- A soft cap that holds the nose of an air-driven actuator on a gloved fingertip, so that finger and actuator curl together.
- Datum: top of the actuator's base at the front end of its last chamber; X runs to the fingertip.
- Nose: 13 mm long, rounded on top to 9.5 mm radius, crown 7 mm up. A ramp from the last chamber ends at X = 4 mm.
- Gloved finger: 19 mm across, centre 13.5 mm below the datum, round end at X = 22.5 mm.
- The cap is sewn to the glove. A sewn band crosses its top from X = 5.5 to 13 mm, and a rubber grip pad is cast onto its underside.
- Force at the fingertip: about 3 N at the highest pressure.
- Worn against a cup and table tops; 200 a year.

The cap has to follow two round shapes, one on top of the other, and take both stitches and cast rubber. Black knit, 0.5 mm thick, does that: it stretches to the form, and liquid rubber soaks into it. It is stretched over a shaped pad, which gives a closed end without a seam at the fingertip. Stretched cold, it would spring back when it comes off, so the knit is of polyester and is heat-set on the pad at about 190 °C, before the rubber is cast.

The section is the outline of nose and finger together: a 9.5 mm radius above, the same below, and straight flanks between. The open edge is at X = 4 mm, where the ramp ends, so the knit stays off the moving chambers and still covers 9 mm of the nose.

From X = 13 mm the section shrinks in a dome to 25.5 mm inside. That leaves 3 mm beyond the end of the glove. The force of 3 N is small for knit, so the seam to the glove matters more than the cloth's thickness.

The part in build123d (millimetres):

```python
"""Finger tip pocket."""

import functools
import math
from collections import namedtuple
from build123d import *

CHAMBERS = 10
PITCH = 6  # along the limiting sheet
SLOT = 0.5  # width with the actuator straight
SLOT_FLOOR = 3
BRIDGE_W, BRIDGE_H, BRIDGE_EDGE = 11, 8.5, 2
BODY_W = 18
BODY_H = 11.5
BODY_EDGE = 1
THIN_WALL = 1.2  # the walls that face the slots and flex round the bridge
THICK_WALL = 1.6  # roof and sides
CHAMBER_EDGE = 0.8  # radius in the chambers' corners
CHANNEL_W, CHANNEL_H = 3, 2.5  # joins all chambers through the bridges
TROUGH_W, TROUGH_H = 4, 0.5  # in the base, under the channel: it stays dry and takes the glue that is squeezed out
RIDGE_W, RIDGE_H, RIDGE_LEAN = 1.4, 1, 15  # under the side walls: they lead the body into grooves of the base and key the glued seam
GLUE_GAP = 0.15  # round the ridges
ROOT_L = 9  # spigot and base reach so far into the inlet block
ROOT_GAP = 0.5  # the block stands so far behind slot 0, and leaves room for the tie
SPIGOT_W, SPIGOT_H = 13, 9.5
INLET_L, INLET_W, INLET_H = 2.5, 5, 7.5  # the room that the nipple opens into
SEAT_L, SEAT_BORE = 4.5, 2.2  # the spigot's bore, which the nipple stretches
NOSE_L, NOSE_H, NOSE_R = 13, 7, 9.5  # solid end inside the fingertip pocket
RAMP_H = 10  # where the last chamber slopes down to the nose
BASE_W, BASE_T = 20, 4
GROOVE_R, GROOVE_PITCH = 1, 4.5
SHEET_W, SHEET_T, SHEET_DEPTH = 16, 0.5, 2  # strain-limiting cloth inside the base
SHEET_TAIL = 4  # stands out at both ends: the mould holds the sheet taut by its tails
REST_D, REST_GAUGE = 1.5, 10  # two dimples in each groove, left by the studs that carry the taut sheet round the mould's curve
NEUTRAL = SHEET_DEPTH + SHEET_T / 2  # the depth at which the actuator keeps its length
BLOCK_L = 17
BLOCK_W = 19
INLET_Z = 5.3
TAPE_W, TAPE_T = 10, 0.5  # black elastic tape, as it lies flat under the digit
TIE_W, TIE_T, TIE_TOP = 3, 1, 11  # the same, gathered on the actuator's flanks and on edge in the slot
KNOT_D, KNOT_END, KNOT_Z = 3.6, 4, -2  # reef knots on the base's flank, clear of skin and grip; they are tied afresh for each wearer, with the digit straight
GUIDE_W, GUIDE_T, GUIDE_HEM, GUIDE_PLAY, ROOT_TRAVEL = 6, 0.4, 3, 0.5, 13
GUIDE_TOP = TAPE_T + GUIDE_T - BASE_T
POCKET_FROM, POCKET_T = 4, 0.5
BAND_FROM, BAND_W, BAND_T = 5.5, 7.5, 0.5
BAND_DROP, BAND_FLAP = 6.5, 4  # it ends so far down the pocket's flanks and leaves the pulp free; on the thumb one end stands out
THREAD_W, THREAD_T, STITCH, STITCHES = 0.8, 0.4, 3.6, 5
TACK_W, TACK_HOLE = 6, 1.5  # between the legs of the stitch that goes down through nose, sheet and glove, and the cored holes that lead the needle
PAD_FROM, PAD_T, PAD_R = 4.5, 1.5, 3  # grip pad under the pulp, where the digit fills the pocket
Kind = namedtuple("Kind", "bend stall tip taper stall_end pad")
FINGER = Kind(6.5, 9.5, 25.5, (2, 0.5), 13, (13, 16))
THUMB = Kind(4, 12, 33, (1, 0.65), 9.5, (11.5, 20))
CLOTH = 1
UP = (Align.CENTER, Align.CENTER, Align.MIN)


def radius(kind):
    return PITCH / math.radians(kind.bend) + NEUTRAL


def station(kind, slot):
    """The frame on top of the base at that slot: 0 at the inlet block, CHAMBERS at the nose."""
    return Pos(0, 0, -radius(kind)) * Rot(0, (slot - CHAMBERS / 2) * kind.bend, 0) * Pos(0, 0, radius(kind))


def across(place, x=0):
    """The plane square to the actuator; its sketch has the width along X and the height along Y."""
    return Plane(place * Plane.YZ.offset(x).location)


def along(kind, section, before=0, after=0, first=0, last=CHAMBERS):
    """A section that follows the actuator from one slot to another, and runs on straight at both ends."""
    with BuildPart() as run:
        with BuildSketch(across(station(kind, first))):
            add(section)
        revolve(axis=Axis((0, 0, -radius(kind)), (0, 1, 0)), revolution_arc=(last - first) * kind.bend)
        for slot, length in ((first, -before), (last, after)):
            if length:
                with BuildSketch(across(station(kind, slot))):
                    add(section)
                extrude(amount=length)
    return run.part


def layer(width, low, high):
    with BuildSketch() as section:
        with Locations((0, (low + high) / 2)):
            Rectangle(width, high - low)
    return section.sketch


def bridge():
    with BuildSketch() as section:
        add(layer(BRIDGE_W, SLOT_FLOOR / 2, BRIDGE_H))
        fillet(section.vertices().group_by(Axis.Y)[-1], BRIDGE_EDGE)
    return section.sketch


def ridges(gap=0.0):
    with BuildSketch() as section:
        with GridLocations(BODY_W - THICK_WALL, 0, 2, 1):
            Trapezoid(RIDGE_W + 2 * gap, RIDGE_H + gap, 90 - RIDGE_LEAN, rotation=180, align=(Align.CENTER, Align.MIN))
    return section.sketch


def flank(kind):
    """Where the cloth runs straight from the stall up to the nose: the heights of their centres, and its lean in degrees."""
    top, bottom = NOSE_H - NOSE_R, -BASE_T - kind.stall
    return top, bottom, math.degrees(math.asin((kind.stall - NOSE_R) / (top - bottom)))


def girth(kind, grow=0.0, shrink=1.0):
    """The outline round nose and fingertip, which pocket and band follow."""
    top, bottom, lean = flank(kind)
    middle = (NOSE_H - BASE_T) / 2 - kind.stall
    with BuildSketch() as outline:
        with BuildLine():
            upper = CenterArc((0, middle + (top - middle) * shrink), (NOSE_R + grow) * shrink, lean, 180 - 2 * lean)
            lower = CenterArc((0, middle + (bottom - middle) * shrink), (kind.stall + grow) * shrink, 180 - lean, 180 + 2 * lean)
            Line(upper @ 1, lower @ 0)
            Line(lower @ 1, upper @ 0)
        make_face()
    return outline.sketch


def nose_part(kind, width, low, high, start=0):
    """That layer of the round-topped nose."""
    with BuildPart() as nose:
        with BuildSketch(across(station(kind, CHAMBERS), start)):
            with Locations((0, NOSE_H - 2 * NOSE_R)):
                SlotOverall(4 * NOSE_R, 2 * NOSE_R, rotation=90)
            add(layer(width, low, high), mode=Mode.INTERSECT)
        extrude(amount=NOSE_L - start)
    return nose.part


def needle_holes(kind):
    with BuildPart() as holes:
        with Locations(station(kind, CHAMBERS) * Pos(BAND_FROM + BAND_W / 2, 0, 0)):
            with GridLocations(0, TACK_W, 1, 2):
                Cylinder(TACK_HOLE / 2, 2 * BODY_H)
    return holes.part


def chamber_places(kind):
    return [station(kind, k + 0.5) for k in range(CHAMBERS)]


@functools.cache
def chamber_skin(kind):
    """The outside of the chamber body: a floor with two ridges, a row of blocks with bridges between them, the nose and the spigot."""
    with BuildPart() as block:
        with Locations((0, 0, SLOT_FLOOR / 2)):
            Box(PITCH - SLOT, BODY_W, BODY_H - SLOT_FLOOR / 2, align=UP)
        fillet(block.edges().filter_by(Axis.X).group_by(Axis.Z)[-1], BODY_EDGE)
    root = -SLOT / 2 - THIN_WALL  # of the ramp, inside the last chamber's wall
    with BuildPart() as skin:
        add(along(kind, layer(BODY_W, 0, SLOT_FLOOR), before=ROOT_GAP))
        add(along(kind, bridge(), before=ROOT_GAP, last=CHAMBERS - 0.5))
        add(along(kind, ridges()))
        with Locations(*chamber_places(kind)):
            add(block.part)
        add(nose_part(kind, BODY_W, 0, NOSE_H + 1))
        with BuildSketch(Plane(station(kind, CHAMBERS) * Plane.XZ.location)):
            Polygon((root, SLOT_FLOOR / 2), (POCKET_FROM, SLOT_FLOOR / 2), (POCKET_FROM, SLOT_FLOOR), (0, RAMP_H), (root, RAMP_H), align=None)
        extrude(amount=BODY_W / 2, both=True)
        with Locations(station(kind, 0) * Pos(-ROOT_L, 0, 0)):
            Box(ROOT_L - ROOT_GAP, SPIGOT_W, SPIGOT_H, align=(Align.MIN, Align.CENTER, Align.MIN))
    return skin.part


@functools.cache
def air_room(kind):
    """The chambers, the room at the inlet and the channel that joins them; they reach 1 under the body."""
    with BuildPart() as chamber:
        with Locations((0, 0, -1)):
            Box(PITCH - SLOT - 2 * THIN_WALL, BODY_W - 2 * THICK_WALL, BODY_H - THICK_WALL + 1, align=UP)
        fillet(chamber.edges() - chamber.edges().group_by(Axis.Z)[0], CHAMBER_EDGE)
    with BuildPart() as room:
        add(along(kind, layer(CHANNEL_W, -1, CHANNEL_H), before=ROOT_L - SEAT_L, last=CHAMBERS - 0.5))
        with Locations(*chamber_places(kind)):
            add(chamber.part)
        with Locations(station(kind, 0) * Pos(SEAT_L - ROOT_L, 0, -1)):
            Box(INLET_L, INLET_W, INLET_H + 1, align=(Align.MIN, Align.CENTER, Align.MIN))
    return room.part


def inlet_plane(x):
    """Square to the tube and centred on it, so far from slot 0."""
    return Plane.YZ.offset(x).shift_origin((x, 0, INLET_Z))


def nipple_seat(kind):
    with BuildPart() as seat:
        with Locations(station(kind, 0) * inlet_plane(-ROOT_L).location):
            Cylinder(SEAT_BORE / 2, SEAT_L, align=UP)
    return seat.part


def make_chamber_body(kind):
    """Open underneath."""
    with BuildPart() as body:
        add(chamber_skin(kind))
        add(air_room(kind), mode=Mode.SUBTRACT)
        add(needle_holes(kind), mode=Mode.SUBTRACT)
        add(nipple_seat(kind), mode=Mode.SUBTRACT)
    return body.part


@functools.cache
def make_limiting_sheet(kind):
    with BuildPart() as sheet:
        add(along(kind, layer(SHEET_W, -SHEET_DEPTH - SHEET_T, -SHEET_DEPTH), ROOT_L + SHEET_TAIL, NOSE_L + SHEET_TAIL))
    return sheet.part


def make_base(kind):
    """Cast round the limiting sheet. Above: grooves for the body's ridges, and the trough. Below: cross grooves that let it bend, and a track that straddles the guide ribbon."""
    step = GROOVE_PITCH / PITCH
    grooves = [station(kind, 0) * Pos(-GROOVE_PITCH, 0, 0), *[station(kind, (k + 0.75) * step) for k in range(int(CHAMBERS / step))]]
    with BuildPart() as base:
        add(along(kind, layer(BASE_W, -BASE_T, 0), before=ROOT_L))
        add(nose_part(kind, BASE_W, -BASE_T, 0))
        with Locations(*[place * Pos(0, 0, -BASE_T) for place in grooves]):
            Cylinder(GROOVE_R, 2 * BASE_W, rotation=(90, 0, 0), mode=Mode.SUBTRACT)
            with GridLocations(0, REST_GAUGE, 1, 2):
                Cylinder(REST_D / 2, BASE_T - NEUTRAL, align=UP, mode=Mode.SUBTRACT)
        add(along(kind, ridges(GLUE_GAP), before=GLUE_GAP, after=GLUE_GAP), mode=Mode.SUBTRACT)
        add(along(kind, layer(TROUGH_W, -TROUGH_H, 0), before=ROOT_L - SEAT_L, last=CHAMBERS - 0.5), mode=Mode.SUBTRACT)
        add(along(kind, layer(GUIDE_W + 2 * GUIDE_PLAY, -2 * BASE_T, GUIDE_TOP), before=BLOCK_L, last=CHAMBERS / 2), mode=Mode.SUBTRACT)
        add(needle_holes(kind), mode=Mode.SUBTRACT)
        add(make_limiting_sheet(kind), mode=Mode.SUBTRACT)
    return base.part


def dome(kind, grow):
    """The pocket's closed end, as sections that shrink toward the tip."""
    length = kind.tip + grow - NOSE_L
    steps = [math.sin(math.radians(a)) for a in (0, 12, 24, 36, 48, 60, 72, 82)]
    return [across(Location(), NOSE_L + u * length) * girth(kind, grow, (1 - u ** kind.taper[0]) ** kind.taper[1]) for u in steps]


@functools.cache
def pocket_skin(kind, grow):
    with BuildPart() as skin:
        loft(dome(kind, grow))
        with BuildSketch(across(Location(), POCKET_FROM)):
            add(girth(kind, grow))
        extrude(amount=NOSE_L - POCKET_FROM)
    return skin.part


def make_tip_pocket(kind):
    """A cloth cap over the fingertip and the actuator's nose. Its origin is the last slot."""
    with BuildPart() as pocket:
        add(pocket_skin(kind, POCKET_T))
        add(pocket_skin(kind, 0), mode=Mode.SUBTRACT)
    return pocket.part


def pad_outline(kind):
    """The grip pad seen from below, as a prism up to the middle of the pocket."""
    length, width = kind.pad
    with BuildPart() as prism:
        with BuildSketch(Plane.XY.offset((NOSE_H - BASE_T) / 2 - kind.stall)):
            with Locations((PAD_FROM + length / 2, 0)):
                RectangleRounded(length, width, PAD_R)
        extrude(amount=-2 * kind.stall)
    return prism.part


def make_grip_pad(kind):
    """Black silicone, cast onto the pocket's underside and into its knit. Its origin is the last slot."""
    with BuildPart() as pad:
        add(pocket_skin(kind, POCKET_T + PAD_T))
        add(pad_outline(kind), mode=Mode.INTERSECT)
        add(pocket_skin(kind, POCKET_T), mode=Mode.SUBTRACT)
    return pad.part


def band_way(kind):
    """The band's middle line: where it starts, its first direction, and its steps: a length, or a radius and an angle."""
    top, _, lean = flank(kind)
    over = NOSE_R + POCKET_T + BAND_T / 2
    start, toward, steps = Vector(over, -BAND_DROP), Vector(0, 1), [BAND_DROP, (over, 180 - 2 * lean), BAND_DROP]
    if kind == THUMB:
        fold = 1.5 * BAND_T
        start, toward, steps = start + Vector(fold + BAND_FLAP, -fold), Vector(-1, 0), [BAND_FLAP, (fold, -90), *steps]
    start, toward = start.rotate(Axis.Z, lean) + Vector(0, top), toward.rotate(Axis.Z, lean)
    return (start.X, start.Y), (toward.X, toward.Y), steps


def make_tip_band(kind):
    """White tape over the nose, sewn to the pocket down both flanks. Its origin is the last slot."""
    at, toward, steps = band_way(kind)
    with BuildPart() as band:
        with BuildSketch(across(Location(), BAND_FROM)):
            with BuildLine():
                for step in steps:
                    edge = JernArc(at, toward, *step) if isinstance(step, tuple) else PolarLine(at, step, direction=toward)
                    at, toward = edge @ 1, edge % 1
            trace(line_width=BAND_T)
        extrude(amount=BAND_W)
    return band.part


def make_stitching(kind):
    """One black thread in running stitch through band and pocket. One stitch goes on down through the solid nose, the limiting sheet and the glove, and anchors the actuator on the fingertip."""
    shown, hidden = NOSE_R + POCKET_T + BAND_T + THREAD_T / 2, NOSE_R - THREAD_T / 2
    step = STITCH / shown
    way = [((2 * k + 1 - STITCHES + u) * step, r) for k in range(STITCHES) for u, r in ((-0.6, hidden), (-0.5, shown), (-0.17, shown), (0.17, shown), (0.5, shown), (0.6, hidden))]
    top, bottom, _ = flank(kind)
    high, low = [z + math.sqrt(r ** 2 - (TACK_W / 2) ** 2) for z, r in ((top, hidden - THREAD_T), (bottom, kind.stall - CLOTH))]
    with BuildPart() as thread:
        with BuildSketch(across(Location(), BAND_FROM + (BAND_W - THREAD_W) / 2)):
            add(layer(TACK_W + THREAD_T, low - THREAD_T, high))
            add(layer(TACK_W - THREAD_T, low, high), mode=Mode.SUBTRACT)
            sides = [[((r + t) * math.sin(a), (r + t) * math.cos(a) + top) for a, r in way] for t in (-THREAD_T / 2, THREAD_T / 2)]
            Polygon(*sides[0], *sides[1][::-1], align=None)
        extrude(amount=THREAD_W)
    return thread.part


def both_sides(half):
    return [*half, *[(-u, v) for u, v in half[::-1]]]


def tie_saddle():
    """The top of a tie: over the bridge in a slot, down both flanks of the actuator, with its knot on one of them. It ends at the base's underside."""
    inside = [(BRIDGE_W / 2, BRIDGE_H), (BODY_W / 2, BRIDGE_H - SLOT_FLOOR), (BODY_W / 2, SLOT_FLOOR), (BASE_W / 2, 0), (BASE_W / 2, -BASE_T)]
    outside = [(BODY_W / 2 - TIE_T, TIE_TOP), (BODY_W / 2 + TIE_T, TIE_TOP - 2 * TIE_T), *[(y + TIE_T, z) for y, z in inside[2:]]]
    with BuildPart() as saddle:
        with BuildSketch(Plane.YZ):
            Polygon(*both_sides(outside[::-1]), align=None)
            Polygon(*both_sides(inside[::-1]), align=None, mode=Mode.SUBTRACT)
        extrude(amount=TIE_W / 2, both=True)
        with BuildSketch(Plane.XZ):
            Polygon(*both_sides([(TIE_W / 2, -BASE_T), (TIE_W / 2, SLOT_FLOOR), (TIE_T / 2, TIE_TOP)]), align=None)
        extrude(amount=BASE_W, both=True, mode=Mode.INTERSECT)
        with Locations(*[(way * (TIE_T + TIE_W) / 2, 0, -SHEET_DEPTH) for way in (-1, 1)]):
            Box(TIE_W, BLOCK_W, 2 * BODY_H, align=UP, mode=Mode.SUBTRACT)
        knot = Pos(0, -(BASE_W + KNOT_D) / 2 - TIE_T / 4, KNOT_Z) * Rot(120, 0, 0)
        with Locations(knot):
            Sphere(KNOT_D / 2)
        with Locations(knot * Rot(0, 25, 0), knot * Rot(0, -25, 0)):
            Box(TIE_T, 2 * TIE_T, KNOT_END, align=UP)
    return saddle.part


def make_tie(kind):
    """The middle tie, which draws the digit after the actuator: it spreads to the tape's full width round the digit. Its origin is its slot."""
    centre = -BASE_T - kind.stall
    with BuildPart() as tie:
        with BuildSketch(Plane.YZ):
            for flank_t, tape_t, mode in ((TIE_T, TAPE_T, Mode.ADD), (0, 0, Mode.SUBTRACT)):
                r = kind.stall + tape_t
                with BuildLine():
                    Polyline(*both_sides([(r, centre), (BASE_W / 2 + flank_t, -BASE_T)]))
                    ThreePointArc((r, centre), (0, centre - r), (-r, centre))
                make_face(mode=mode)
        extrude(amount=TAPE_W / 2, both=True)
        with BuildSketch(Plane.XZ):
            Polygon(*both_sides([(TAPE_W / 2, 3 * centre), (TAPE_W / 2, centre), (TIE_W / 2, -BASE_T)]), align=None)
        extrude(amount=BASE_W, both=True, mode=Mode.INTERSECT)
        add(tie_saddle())
    return tie.part


def make_guide(kind):
    """Smooth ribbon along the glove's back under the actuator's root, with both ends turned under and sewn down."""
    reach = ROOT_TRAVEL + TIE_W / 2 + GUIDE_HEM
    hem = layer(GUIDE_W, -BASE_T, GUIDE_TOP)
    with BuildPart() as guide:
        add(along(kind, layer(GUIDE_W, GUIDE_TOP - GUIDE_T, GUIDE_TOP), before=reach, last=reach / PITCH))
        add(along(kind, hem, first=(reach - GUIDE_HEM) / PITCH, last=reach / PITCH))
        with BuildSketch(across(station(kind, 0), -reach)):
            add(hem)
        extrude(amount=GUIDE_HEM)
    return guide.part


def make_stall(kind, first=0):
    """The glove's digit, from that slot to its round end."""
    with BuildSketch() as ring:
        with Locations((0, -BASE_T - kind.stall)):
            Circle(kind.stall)
            Circle(kind.stall - CLOTH, mode=Mode.SUBTRACT)
    with BuildPart() as stall:
        add(along(kind, ring.sketch, first=first))
        end = Plane(station(kind, CHAMBERS) * Pos(0, 0, -BASE_T - kind.stall))
        with BuildSketch(end):
            for r, mode in ((kind.stall, Mode.ADD), (kind.stall - CLOTH, Mode.SUBTRACT)):
                SlotCenterPoint((0, 0), (kind.stall_end, 0), 2 * r, mode=mode)
            Rectangle(kind.tip, kind.tip, align=(Align.MIN, Align.MIN), mode=Mode.INTERSECT)
        revolve(axis=Axis(end.origin, end.x_dir))
    return stall.part


body, base, sheet, stall, pocket, band, thread, tie, pad, guide = [{kind: make(kind) for kind in (THUMB, FINGER)} for make in (
    make_chamber_body, make_base, make_limiting_sheet, make_stall, make_tip_pocket, make_tip_band, make_stitching, make_tie, make_grip_pad, make_guide)]

result = pocket[FINGER]
```
